A small vacuum interrupter breaks a tap changer's load current. This part is its stationary conductor, from the plate it stands on to the contact disc inside. Heights are from that plate.

- Plate: copper. An M8 bolt comes up through it and enters the part by 18 mm.
- End cap: 0.8 mm sheet with an 18.1 mm hole, its underside at height 4 mm. The joint must stay vacuum-tight.
- Contact disc: 30 mm across, its back at height 26.8 mm, with a central recess 8 mm wide and 2 mm deep.
- A screen that must not be touched surrounds the part at height 17 mm, with a 24 mm hole.
- Closing force: 100 N from a spring and 60 N from the vacuum.
- 350 A continuous, 5 kA for 3 s.
- Vacuum inside for life, so no leak and no gas from the metal. Oil at 100 °C outside.
- Yearly need: 1,800.

Vacuum decides the material: ordinary copper holds oxygen that would spoil it, so the stem is turned from oxygen-free bar. Cap and disc are brazed on in the furnace.

The foot is 26 mm across and 4 mm high. It gives a broad face on the plate and, above, a land about 4 mm wide on which the cap is brazed.

From there the stem is 18 mm thick, which leaves 3 mm all round to the screen. Round the M8 thread about 200 mm² of copper remains, so 350 A makes 1.7 A/mm².

On top, a pilot of 7.9 × 1.9 mm centres the disc and leaves 0.05 mm all round for the braze. The shoulder beside it carries the closing force.

The thread is 20 mm deep, enough for the bolt's 18 mm, and it is blind. Almost 3 mm of solid copper stays above the drill's point, so no oil can reach the vacuum along the bolt.

The model, in build123d:

```python
"""Fixed stem."""

import math
from build123d import *

COARSE = {4: 0.7, 5: 0.8, 6: 1, 8: 1.25, 10: 1.5, 12: 1.75}
TAP_DRILL = {4: 3.3, 5: 4.2, 6: 5, 8: 6.8, 10: 8.5, 12: 10.2}
SHELL_T = 0.8
CERAMIC_L = 21
ELECTRODE_D = 18
ELECTRODE_SEAT_D = 26
ELECTRODE_FOOT = 4
ELECTRODE_TAP = 20
BUTTON_T = 5
BUTTON_PILOT = (8, 2)
END_CAP_H = 6
BRAZE_GAP = 0.1
FLIP = Rot(180, 0, 0)
ARC_Z = ELECTRODE_FOOT + END_CAP_H + CERAMIC_L + SHELL_T  # where the contact discs meet


def outline(points, plane=Plane.XY):
    """A closed sketch; a third number rounds that corner."""
    with BuildSketch(plane) as flat:
        with BuildLine():
            Polyline(*[p[:2] for p in points], close=True)
        make_face()
        for radius in sorted({p[2] for p in points if len(p) > 2}):
            corners = flat.vertices()
            fillet([min(corners, key=lambda v: math.dist((v.X, v.Y), p[:2])) for p in points if p[2:] == (radius,)], radius)
    return flat.sketch


def section(*points):
    """Half a section as (radius, height), to be revolved about z."""
    return outline(points, Plane.XZ)


def tapped_holes(places, d, depth, spare=3, pitch=None):
    """Blind threads; the core hole goes some pitches on, to the drill's point."""
    core, end = (d - pitch if pitch else TAP_DRILL[d]) / 2, -depth - spare * (pitch or COARSE[d])
    with BuildPart(mode=Mode.PRIVATE) as hole:
        revolve(section((0, 0), (d / 2, 0), (d / 2, -depth), (core, -depth), (core, end), (0, end - 0.6 * core)), Axis.Z)
    with Locations(*places):
        add(hole.part, mode=Mode.SUBTRACT)


def electrode_tip(side):
    """From the axis to the stem's flank: the pilot and the shoulder that carry a contact disc."""
    r, back = (BUTTON_PILOT[0] - BRAZE_GAP) / 2, ARC_Z + side * BUTTON_T
    end = back - side * (BUTTON_PILOT[1] - BRAZE_GAP)
    return [(0, end), (r, end), (r, back), (ELECTRODE_D / 2, back)]


with BuildPart() as p:
    revolve(section(*electrode_tip(-1), (ELECTRODE_D / 2, ELECTRODE_FOOT), (ELECTRODE_SEAT_D / 2, ELECTRODE_FOOT), (ELECTRODE_SEAT_D / 2, 0), (0, 0)), Axis.Z)
    tapped_holes([FLIP], 8, ELECTRODE_TAP)

result = p.part
```
